The space under a buffet cart's cold store opens into its machine room and needs a vented front. Design the panel that closes it, 500 a year.

Datum: floor level under the deck's centre; y to the rear, z up, mm. The store's flat underside is at z 215, from y -314 back, and can take fixings. Two base rails, x 638 to 766 on each side and z 130 to 213, end at y -312.6; the panel may bear on them. A flange on top of each rail, z 213 to 215, reaches in under the floor to x 615. The cabinet's sides are at x ±766.7. Keep the front behind y -320 and above z 125, clear of castors. Doors sweep past above z 221; their hinge plates lie under the floor at x 717 to 767 on each side, down to z 209.

Free air opening between the rails: at least 35,000 mm2, in gaps no wider than 8 mm. Shoes will kick it, and mops will wet it. It must come off for cleaning, with no fixings in sight from the front.

Shoes and mops call for stainless steel and stiff edges. I use 0.8 mm 430, punched on a turret, since one slot tool makes all the openings, and folded on the brake.

There are 155 upright slots of 5.5 x 58 mm in five groups. The 131 that lie wholly between the rails give about 41,800 mm2. The webs between them are 4 mm, well over the sheet's thickness.

The face spans the full 1,533 mm, and its ends bear on the rails, which take the kicks there. They stop at z 208, 1 mm below the hinge plates. Between the rails a flange turned back 28 mm stiffens the foot. It stops 1 mm short of each rail. At the top a 54 mm flange lies under the store's floor, with four 4.8 mm holes for tapping screws driven from below. They sit 42 mm behind the face, out of sight, and the panel drops off when they are out.

The part in FreeCAD (millimetres):

```python
"""Toe grille."""

import FreeCAD as App
import Part
from FreeCAD import Vector

WIDTH = 1535
DECK_X = WIDTH / 2
FRONT, BASE, UNDER = -315, 130, 215  # face of the cabinet, top of the castors, underside of the store
SKIN = 0.8
SIDE = DECK_X - SKIN
CLEAR = 4.8
GRILLE_TOP, GRILLE_Y = 208, FRONT + 2 * SKIN
SLOT_W, SLOT_H, SLOT_Z, SLOT_PITCH, SLOT_LAST, SLOT_GAPS = 5.5, 58, 167, 9.5, 79, (26, 69)
RAIL_X = 638

GRILLE_SCREWS = [(x, FRONT + 44) for x in (-570, -190, 190, 570)]


def fillet_at(shape, y, z, radius):
    """Fillet the edge whose middle is nearest to (0, y, z)."""
    point = Vector(0, y, z)
    edge = min(shape.Edges, key=lambda e: e.CenterOfMass.distanceToPoint(point))
    return shape.makeFillet(radius, [edge])


def fold(back, level, lip, half):
    """Folded sheet: a flange at level running to back, and a lip up or down the grille, with inside radii of SKIN."""
    inner_y = GRILLE_Y + SKIN
    inner_z = level + SKIN if lip > level else level - SKIN
    profile = [
        (GRILLE_Y, lip),
        (GRILLE_Y, level),
        (back, level),
        (back, inner_z),
        (inner_y, inner_z),
        (inner_y, lip),
    ]
    points = [Vector(-half, y, z) for y, z in profile]
    sheet = Part.Face(Part.makePolygon(points + points[:1])).extrude(Vector(2 * half, 0, 0))
    sheet = fillet_at(sheet, inner_y, inner_z, SKIN)
    return fillet_at(sheet, GRILLE_Y, level, 2 * SKIN)


neck = RAIL_X - 30
slots = [
    Part.makeBox(SLOT_W, SKIN, SLOT_H, Vector(k * SLOT_PITCH - SLOT_W / 2, GRILLE_Y, SLOT_Z - SLOT_H / 2))
    for k in range(-SLOT_LAST, SLOT_LAST + 1)
    if abs(k) not in SLOT_GAPS
]

top = fold(FRONT + 56, UNDER, GRILLE_TOP, neck)
bottom = fold(FRONT + 30, BASE, BASE + 5, RAIL_X - 1)  # beyond it the ends bear on the rails

screw_holes = [Part.makeCylinder(CLEAR / 2, 12, Vector(x, y, UNDER - SKIN)) for x, y in GRILLE_SCREWS]

grille_bottom = BASE + 2 * SKIN
grille = Part.makeBox(
    2 * SIDE, SKIN, GRILLE_TOP - grille_bottom, Vector(-SIDE, GRILLE_Y, grille_bottom)
).cut(slots)

result = grille.fuse([top.cut(screw_holes), bottom]).removeSplitter()
Part.show(result)
```
